Turned by a gearbox's output pinion, this gear drives a car's differential case with up to 1,400 N·m in either sense, at up to 1,600 rpm and a ratio of 3.9 to 4.0; the pinion has 20 teeth, normal module 2 mm, pressure angle 25°, helix 32° left hand, is 30 mm wide, and will be placed to suit. Measured from the face of the case's flange, which is 156 mm across and lies above, the case offers an 84.05 mm pilot reaching 9 mm down and eight M10 x 1.25 bolts on a 136 mm circle reaching 13.5 mm down, while a 68 mm bearing, over which the gear must pass, begins 14 mm down. It must also cover a 6 mm pin hole in that face, 47 mm off the axis, and stay light; 100,000 a year run in splashed oil.

With 20 pinion teeth, 78, 79 or 80 would meet the ratio. I take 79, which shares no factor with 20, so wear spreads over all the teeth. They are right hand and 28 mm wide, 1 mm inside the pinion at each end.

A solid disc would be heavy. A 12 mm web does the fastening and gives the bolts 1.2 diameters of thread. The rim runs from 12 mm above the flange face to 16 mm below it, so the middle of the teeth lies over the web. Its 160 mm inside clears the flange by 2 mm and leaves 10.7 mm under the tooth roots.

The 84 mm bore is 0.05 mm tight on the pilot and passes the bearing. The web covers the pin hole.

The gear is forged in 16MnCr5, hobbed, shaved and case-hardened for hard flanks on a tough core. Bore and seat are ground afterwards, and the threads are kept soft.

The model, in FreeCAD:

```python
"""Ring gear."""

import FreeCAD as App
import Part
from FreeCAD import Vector
from math import acos, atan, cos, pi, radians, sin, tan

EDGE = 0.5
FLANGE_Z = 33  # the ring gear's seat
PILOT_D = 84
RING_TEETH, RING_MODULE, RING_PRESSURE, RING_BACKLASH = 79, 2, 25, 0.15
HELIX = 32  # right hand
RING_TOP, RIM_D, RIM_EDGE = 45, 160, 1
RING_W, WEB_Z, RIM_R = 28, 21, 1.2  # the rim stands out on both sides of the web
BOLTS = 8
BOLT_CIRCLE = 136
BOLT_D = 10
RING_PITCH_D = RING_TEETH * RING_MODULE / cos(radians(HELIX))
RING_D = RING_PITCH_D + 2 * RING_MODULE
RING_Z = RING_TOP - RING_W


def polar(r, angle):
    return Vector(r * cos(angle), r * sin(angle), RING_Z)


def ring_inside():
    """The turned inside of the ring gear as (radius, height), from below."""
    rim, bore, edge = RIM_D / 2, PILOT_D / 2, 2 * EDGE
    return [(rim + RIM_EDGE, RING_Z), (rim, RING_Z + RIM_EDGE), (rim, WEB_Z), (bore + edge, WEB_Z), (bore, WEB_Z + edge),
            (bore, FLANGE_Z - edge), (bore + edge, FLANGE_Z), (rim, FLANGE_Z), (rim, RING_TOP - RIM_EDGE), (rim + RIM_EDGE, RING_TOP)]


pressure = atan(tan(radians(RING_PRESSURE)) / cos(radians(HELIX)))
pitch_r, tip_r = RING_PITCH_D / 2, RING_D / 2
root_r = pitch_r - 1.25 * RING_MODULE


def half_tooth(r):
    roll = acos(pitch_r * cos(pressure) / r)
    return pi / 2 / RING_TEETH - RING_BACKLASH / RING_PITCH_D + tan(pressure) - pressure - tan(roll) + roll


# The hob rounds the roots, which are drawn sharp
step = 2 * pi / RING_TEETH
teeth = []
for k in range(RING_TEETH):
    at = step * (k + 0.5)
    points = [
        polar(root_r, at - half_tooth(root_r)),
        polar(pitch_r, at - half_tooth(pitch_r)), polar(tip_r, at - half_tooth(tip_r)),
        polar(tip_r, at), polar(tip_r, at + half_tooth(tip_r)),
        polar(pitch_r, at + half_tooth(pitch_r)), polar(root_r, at + half_tooth(root_r)),
        polar(root_r, at + step / 2), polar(root_r, at + step - half_tooth(root_r)),
    ]
    teeth += [Part.Arc(*points[i:i + 3]).toShape() for i in (0, 2, 4, 6)]

# The teeth go straight up the axis and turn with the helix
axis = Part.makePolygon([Vector(0, 0, RING_Z), Vector(0, 0, RING_TOP)])
lead = 2 * pi * pitch_r / tan(radians(HELIX))
helix = Part.makeHelix(lead, RING_W, 1)
helix.translate(Vector(0, 0, RING_Z))
sweep = Part.BRepOffsetAPI.MakePipeShell(axis)
sweep.setAuxiliarySpine(helix, True, 0)
sweep.add(Part.Wire(teeth))
sweep.build()
sweep.makeSolid()
ring = sweep.shape()

# The corners between the rim and the web are rounded
profile = [(0, RING_Z), *ring_inside(), (0, RING_TOP), (0, RING_Z)]
inside = Part.Face(Part.makePolygon([Vector(r, 0, z) for r, z in profile]))
inside = inside.revolve(Vector(0, 0, 0), Vector(0, 0, 1), 360)
corners = [
    e for e in inside.Edges
    if isinstance(e.Curve, Part.Circle)
    and e.Curve.Radius > RIM_D / 2 - 0.1
    and WEB_Z - 0.1 < e.Curve.Center.z < FLANGE_Z + 0.1
]
inside = inside.makeFillet(RIM_R, corners)

holes = [
    Part.makeCylinder(BOLT_D / 2, RING_W, polar(BOLT_CIRCLE / 2, (2 * k + 1) * pi / BOLTS))  # M10 x 1.25
    for k in range(BOLTS)
]

result = ring.cut(inside).cut(holes)
Part.show(result)
```
